The upper link of a subsea arm is two plates, 20 mm thick, with 110 mm between them. By themselves they twist too easily. Design a block that ties them together; each arm has two, so 48 are needed a year.

A hydraulic cylinder runs close by, which leaves a band 50 mm high between it and the plates' edges. The plates are pocketed 6 mm deep on their outer faces, and nothing may stand out of those pockets except screw heads.

When the arm is twisted hardest, one plate turns against the other in its own plane. The block passes on this couple, up to 3 kN·m. The joint must come apart for service without losing its alignment. It works in seawater.

The couple is best carried by pins set far apart, with screws only to clamp. I put two 16 mm dowels 140 mm apart at each end: 3 kN·m / 140 mm = 21 kN each. That shears a dowel at 107 MPa.

Dowels 35 mm long stand 21 mm deep in the block, which bears at 64 MPa. The other 14 mm lie in the plate, exactly what is left under its pockets.

The block is 176 mm long, to hold the dowels, and 40 mm high, inside the 50 mm band. Two M10 threads between the dowels at each end clamp the plates. 6061-T6 is strong enough and matches the plates in seawater.

It is milled from bar, because the two end faces must be parallel and 110 mm apart. Dowels are pressed into the block and slide into the plates, so the joint opens and closes in the same place.

The part in FreeCAD (millimetres):

```python
"""Arm spacer."""

import FreeCAD as App
import Part
from FreeCAD import Vector

Z = Vector(0, 0, 1)
SIDES = (1, -1)  # both ways from the block's middle
PITCH = {3: 0.5, 4: 0.7, 5: 0.8, 6: 1, 8: 1.25, 10: 1.5, 12: 1.75, 16: 2, 20: 2.5, 24: 3, 30: 3.5}
THICK = 20
FORK = 110
TIGHT = {10: 9.98, 12: 11.97, 16: 15.97, 20: 19.96}  # the holes that m6 dowels are pressed into
ARM_POCKET_DEPTH = 6
SPACER = (176, 40)
SPACER_DOWEL = 70
SPACER_BOLT = 44
YOKE_DOWEL = (16, 35)


def holes(points, d, depth, along=Z):
    return [Part.makeCylinder(d / 2, depth, Vector(*p), along) for p in points]


def tapped(points, m, depth, along=Z):
    """Blind threads, each with its core hole three pitches deeper."""
    return holes(points, m, depth, along) + holes(points, core_drill(m), depth + 3 * PITCH[m], along)


def core_drill(m):
    return round(m - PITCH[m] + 0.001, 1)


def level(points, z):
    return [(x, y, z) for x, y in points]


def block(size, at=(0, 0, 0)):
    """A block that stands on the point."""
    return Part.makeBox(*size, Vector(*at) - Vector(size[0] / 2, size[1] / 2, 0))


def pair(at, step):
    return [(at[0] + s * step[0], at[1] + s * step[1]) for s in SIDES]


SPACER_SEAT = YOKE_DOWEL[1] - THICK + ARM_POCKET_DEPTH  # how deep the dowels stand in a spacer

spacer = block((*SPACER, FORK))
for z, way in ((0, Z), (FORK, Vector(0, 0, -1))):
    spacer = spacer.cut(tapped(level(pair((0, 0), (SPACER_BOLT, 0)), z), 10, 24, way))
    spacer = spacer.cut(holes(level(pair((0, 0), (SPACER_DOWEL, 0)), z), TIGHT[YOKE_DOWEL[0]], SPACER_SEAT + 1, way))

result = spacer.removeSplitter()
Part.show(result)
```
